- The last rib of a drone's outer wing, just inboard of the removable tip. It closes the end of a poured foam core and holds the skins to shape.
- Section at its outer face: NACA 3413, thickened evenly toward a 2.6 mm blunt trailing edge, 216.5 mm chord, with the leading edge at y 21.7; skins 0.8 mm. y runs aft and z above the chord.
- A 14 mm carbon tube passes at (70, 6.5). The plastic wing must be free to grow along it.
- A 6 mm aileron hinge pin passes at (183.3, 4.5), 4.3° off square to the rib. It is pushed in from the tip end.
- A 3 mm cable to the tip passes at (147, 7).
- A 0.25 mm seam tape lines the first 8 mm of the nose.
- No concentrated load. 120 a year, left and right alike.

With only skin pressure to carry, 3 mm birch plywood is ample, and a laser cuts the aerofoil and every hole in one pass. Being flat, the same piece also fits the other wing.

The edge lies 0.95 mm inside the aerofoil for skin and glue. The nose is cut back 9 mm to clear the tape, and the rib ends at 92% of its chord.

The tube hole is 14.2 mm, a free fit that is left unbonded so the wing can slide. The hinge pin gets 6.8 mm: crossing 3 mm of wood at 4.3° shifts it by 0.23 mm, and the rest lets it pass without rubbing. A 9.2 mm hole leaves the cable loose. Ahead of the tube the wood is left whole. A 24 x 12 mm slot there would save 0.5 g, but it would reach 2.7 mm behind the bar that forms the core's front channel, and foam would run out. Foam would also run out through two gaps that remain at the rib's edge: the cut-back nose, which the seam tape only lines, and the 7 mm between the rib's end and the strip in the trailing edge. Both are covered with adhesive tape on the outer face before the core is poured.

The part in FreeCAD (millimetres):

```python
"""Outer rib G. Drawn flat: x runs aft from the leading edge at the wing's root (the brief's y), y up from the chord (the brief's z), and z through the plywood. Where planform, channels and the rib functions take an x, it is the place along the span."""

import math
import FreeCAD as App
import Part
from FreeCAD import Vector

BOND = 0.15  # glue line
SIDES = (1, -1)  # upper and lower surface
PLY = 3  # birch plywood
THICKNESS, CAMBER, CAMBER_AT, EDGE_HALF = 0.13, 0.03, 0.4, 1.3
WING_WALL = 0.8
RIB_NOSE = 9
RIB_END = 0.92
OUTER_START = 643
OUTER_END = 1880
ROOT_CHORD, TIP_CHORD, TIP_SWEEP = 330, 215, 22
TIP_SPAR = (70, 6.5)  # aft of the leading edge at the wing's root, and above the chord
TIP_SPAR_D = 14
OUTER_RIBS = (644, 790, 930, 1130, 1310, 1683, 1861)
TIP_LEAD_AT = (147, 7)
TIP_LEAD_HOLE = 9
FLAP_CHORD = 55
FLAP_SHAFT_D = 6
AILERON_Z = 4.5


def planform(x):
    """Leading edge and chord of the wing at x."""
    share = max(x - OUTER_START, 0) / (OUTER_END - OUTER_START)
    return TIP_SWEEP * share, ROOT_CHORD + (TIP_CHORD - ROOT_CHORD) * share


def foil_height(share, chord, side):
    """The upper (1) or lower (-1) surface of a four-digit NACA section, at that share of its chord."""
    half = 5 * THICKNESS * (0.2969 * math.sqrt(share) - 0.126 * share - 0.3516 * share**2 + 0.2843 * share**3 - 0.1036 * share**4)
    line = CAMBER * (1 - ((share - CAMBER_AT) / (CAMBER_AT if share < CAMBER_AT else 1 - CAMBER_AT)) ** 2)
    return chord * (line + side * half) + side * EDGE_HALF * share


def foil(chord, side, wall=0, end=1):
    """One surface from the leading edge aft to the share `end` of the chord, a wall's thickness inside the skin."""
    points = [(wall, 0)]
    for k in range(1, 19):
        share = end * (1 - math.cos(math.pi * k / 40)) / (1 - math.cos(math.pi * 18 / 40))
        z, before, after = (foil_height(share + d, chord, side) for d in (0, -1e-4, 1e-4))
        angle = math.atan2(after - before, 2e-4 * chord)
        points.append((share * chord + side * wall * math.sin(angle), z - side * wall * math.cos(angle)))
    return points


def smooth(points):
    curve = Part.BSplineCurve()
    curve.interpolate(Points=points, Parameters=[float(k) for k in range(len(points))])
    return curve.toShape()


def foil_face(lead, chord, wall=0, end=1):
    """A whole aerofoil section, cut off square at the share `end` of its chord."""
    upper, lower = ([Vector(lead + y, z, 0) for y, z in foil(chord, side, wall, end)] for side in SIDES)
    return Part.Face(Part.Wire([smooth(upper), Part.makeLine(upper[-1], lower[-1]), smooth(lower)]))


def outer_rib(x, thick):
    lead, chord = planform(x + thick)
    holes = [
        (TIP_SPAR, TIP_SPAR_D),
        ((sum(planform(x + thick / 2)) - FLAP_CHORD, AILERON_Z), FLAP_SHAFT_D + 0.6),
        (TIP_LEAD_AT, TIP_LEAD_HOLE),
    ]
    rib = foil_face(lead, chord, WING_WALL + BOND, RIB_END).extrude(Vector(0, 0, thick))
    rib = rib.cut(Part.makeBox(2 * RIB_NOSE, 40, thick, Vector(lead - RIB_NOSE, -20, 0)))  # room for the seam tape
    for (y, z), d in holes:
        rib = rib.cut(Part.makeCylinder(d / 2 + 0.1, thick, Vector(y, z, 0)))
    return rib


result = outer_rib(OUTER_RIBS[-1], PLY)
Part.show(result)
```
